The vane rings in a turbomolecular pump come in two loose halves, and 90 parts a year are needed that hold such a pair together, clamp it, and set the distance to the next pair. Inside a casing bored to 200 mm, the pair forms a rim 6 mm high from radius 91 to 96 mm, and the next pair must rest 14 mm above the first one's underside. Rotor blades with tips at radius 90 mm turn at 36,000 rpm between 7 and 13 mm above that underside, in high vacuum, and the part should help to stop fragments if the rotor bursts.

One turned ring does all three jobs. Its lower part is a skirt bored to 192.2 mm, which slips over the two halves with 0.1 mm of play at the radius and keeps them round. Above it, a ledge at 6 mm bears on their rim and clamps them.

The skirt begins 0.2 mm above the halves' underside. It therefore never touches the ring below, and the clamping force always goes through the vanes' rim.

From the ledge upward the ring is solid from radius 91 to 99.95 mm. This leaves 1 mm around the blade tips and puts almost 9 mm of metal in front of the casing. The top, at 14 mm, carries the next pair.

I turn it from 6061-T6 tube, with outside, skirt and ledge in one chucking, so that the vanes sit true to the casing.

CAD program (CadQuery, mm):

```python
"""Middle spacer."""

import cadquery as cq

CASING_BORE = 200
HIGH = 6
ROTOR_R = 90
BLADE_GAP = 1
STATOR_RIM_R = 96

rim, length = CASING_BORE / 2 - 0.05, 2 * (HIGH + BLADE_GAP)

# profile of (radius, z), revolved about z
spacer = (
    cq.Workplane("XZ")
    .polyline([
        (STATOR_RIM_R + 0.1, 0.2),
        (rim, 0.2),
        (rim, length - 0.5),
        (rim - 0.5, length),
        (ROTOR_R + BLADE_GAP, length),
        (ROTOR_R + BLADE_GAP, HIGH),
        (STATOR_RIM_R + 0.1, HIGH),
    ])
    .close()
    .revolve(360, (0, 0, 0), (0, 1, 0))
)

result = spacer
```
